We need the top plate of an outdoor drone's hub, 40 a year. From the hub's centre, nose at -y, four arm brackets lie on the diagonals. Each has M3 threads at radii 95 and 114 mm, 11.5 mm to either side, and two lugs 16 mm apart that rise past the plate from radius 120 to 136 mm; a hard pull-out puts 700 N into the plate there. M3 posts stand at (±34, -68), (±114, ±25) and at 45° on a 109 mm circle about (0, 136), where a 96 mm canister passes through. Leg mounts have M5 threads at x = ±91, ±116 and ±129. Cover blocks need M3 holes at (±21, ±78.4) and, by each diagonal, at radius 78.4 mm, 7 mm anticlockwise; a mast needs them at (0, -58) and (0, -50). Leads rise at x = ±38, within 20 mm of y = 0.

Every interface lies in one plane, so this is a flat laser-cut plate with no second operation but edge brushing and anodising. I choose 1.9 mm 6061-T6. Spread over a bracket's four screws, 700 N bears at 700 / (4 x 3 x 1.9) = 31 MPa, which is low.

A 15.4 mm tongue enters each pair of lugs with 0.3 mm free on either side, and its shoulders stop 0.2 mm short of them. The plate can then drop over four brackets at once, and the screws take the load.

Wings reach x = ±138 to surround the outer leg screws. Round the canister runs a ring 122 mm across with a 96.6 mm hole, which leaves over 4 mm of metal on both sides of each post's hole. Two slots of 64 x 14 mm pass the leads.

The part in FreeCAD (millimetres):

```python
"""Upper hub plate."""

import math

import FreeCAD as App
import Part
from FreeCAD import Vector

SHEET = 1.9
M3_CLEAR = 3.4
M5_CLEAR = 5.5
BOND = 0.1  # play of a bonded or sliding seat
ARM_ANGLES = (225, 315, 45, 135)  # front right, front left, rear left, rear right
ARM_FROM = 136
ARM_W = 30
BRACKET_W = ARM_W
CHEEK = 7
CHEEK_R = 3
LUG_L = 16
BRACKET_SCREWS = [(x, side * (BRACKET_W - CHEEK) / 2) for x in (-41, -22) for side in (-1, 1)]


def turned(x, y, angle):
    """A point turned about the origin."""
    point = App.Rotation(Vector(0, 0, 1), angle).multVec(Vector(x, y, 0))
    return point.x, point.y


def ring_of(circle, count, start=0):
    return [turned(circle / 2, 0, start + 360 / count * k) for k in range(count)]


HUB_NOSE, HUB_FRONT, HUB_WAIST = 94, (48, 88), (92, 48)
TAB_RADIUS, TAB_W = ARM_FROM - LUG_L, BRACKET_W + 4
TONGUE_L, TONGUE_W, UPPER_PLAY = 12, BRACKET_W - 2 * CHEEK - 0.2, 0.2
UPPER_WING = 138
WING_W = 64
CHUTE_Y = 136
CHUTE_D = 96
CHUTE_RING, CHUTE_NECK = CHUTE_D + 26, (56, 92)
CHUTE_POSTS = ring_of((CHUTE_D + CHUTE_RING) / 2, 4, 45)
NOSE_POSTS = [(-34, -68), (34, -68)]
WING_POSTS = [(x, y) for x in (-114, 114) for y in (-25, 25)]
REAR_POSTS = [(x, CHUTE_Y + y) for x, y in CHUTE_POSTS]
TOP_WAY_X, TOP_WAY_L, TOP_WAY_W = 38, 64, 14
COVER_FLATS = 170
COVER_WALL = 2.5
COVER_SCREWS = [(90, -28), (90, 28), (270, -28), (270, 28)] + [(a, 0) for a in ARM_ANGLES]  # wall, place along it
BAR = 7.938
BLOCK_PITCH = 7
MAST_Y = -58
SOCKET_KEY = 8
SOCKET_SCREWS = [(0, MAST_Y), (0, MAST_Y + SOCKET_KEY)]
HEAD_SCREWS_ABOVE = (91, 129)
EYE_X = 116


def holes(points, d):
    """Cutters for round holes through the sheet."""
    return [Part.makeCylinder(d / 2, SHEET + 2, Vector(x, y, -1)) for x, y in points]


def slot(x, length, width):
    """Cutter for a slot along y through the sheet."""
    r, end = width / 2, (length - width) / 2
    wire = Part.Wire([
        Part.LineSegment(Vector(x + r, -end, -1), Vector(x + r, end, -1)).toShape(),
        Part.Arc(Vector(x + r, end, -1), Vector(x, end + r, -1), Vector(x - r, end, -1)).toShape(),
        Part.LineSegment(Vector(x - r, end, -1), Vector(x - r, -end, -1)).toShape(),
        Part.Arc(Vector(x - r, -end, -1), Vector(x, -end - r, -1), Vector(x + r, -end, -1)).toShape(),
    ])
    return Part.Face(wire).extrude(Vector(0, 0, SHEET + 2))


def both_sides(points):
    """An outline, open at the rear, from the points of its right half."""
    return [(-x, y) for x, y in reversed(points) if x] + points


BRACKET_HOLES = [turned(ARM_FROM + x, y, angle) for angle in ARM_ANGLES for x, y in BRACKET_SCREWS]
COVER_BLOCK_HOLES = [turned(COVER_FLATS / 2 - COVER_WALL - BOND - BAR / 2,
                            along + (BLOCK_PITCH if along <= 0 else -BLOCK_PITCH), wall)
                     for wall, along in COVER_SCREWS]


def hub_outline(wing, play=0):
    """The plate's outline and the holes for brackets and posts: a wing for each leg, the ring round the canister, and for each arm a tongue between two shoulders. The play holds tongue and shoulders off the lugs."""
    shoulder, tongue = TAB_RADIUS - play, TONGUE_W / 2 - play
    half = [(shoulder, TAB_W / 2), (shoulder, tongue), (shoulder + TONGUE_L, tongue)]
    tab = [turned(x, y, 45) for x, y in [(x, -y) for x, y in half] + half[::-1]]
    quarter = [(wing, WING_W / 2), HUB_WAIST, *tab]

    # the neck runs up to the ring
    neck_x = CHUTE_NECK[0]
    neck_y = CHUTE_Y - math.sqrt((CHUTE_RING / 2) ** 2 - neck_x ** 2)
    right = [(0, -HUB_NOSE), *[(x, -y) for x, y in reversed(quarter + [HUB_FRONT])],
             *quarter, CHUTE_NECK, (neck_x, neck_y)]
    points = [Vector(x, y, 0) for x, y in both_sides(right)]
    ring = Part.Arc(points[-1], Vector(0, CHUTE_Y + CHUTE_RING / 2, 0), points[0]).toShape()
    wire = Part.Wire(Part.makePolygon(points).Edges + [ring])
    body = Part.Face(wire).extrude(Vector(0, 0, SHEET))

    corners = [e for e in body.Edges if e.BoundBox.ZLength > SHEET / 2]
    body = body.makeFillet(CHEEK_R, corners)
    return body.cut(holes([(0, CHUTE_Y)], CHUTE_D + 0.6)
                    + holes(BRACKET_HOLES + NOSE_POSTS + WING_POSTS + REAR_POSTS, M3_CLEAR))


outline = hub_outline(UPPER_WING, UPPER_PLAY)
plate = outline.cut(
    [slot(side * TOP_WAY_X, TOP_WAY_L, TOP_WAY_W) for side in (-1, 1)]
    + holes(COVER_BLOCK_HOLES + SOCKET_SCREWS, M3_CLEAR)
    + holes([(side * x, 0) for x in (*HEAD_SCREWS_ABOVE, EYE_X) for side in (-1, 1)], M5_CLEAR)
)

result = plate
Part.show(result)
```
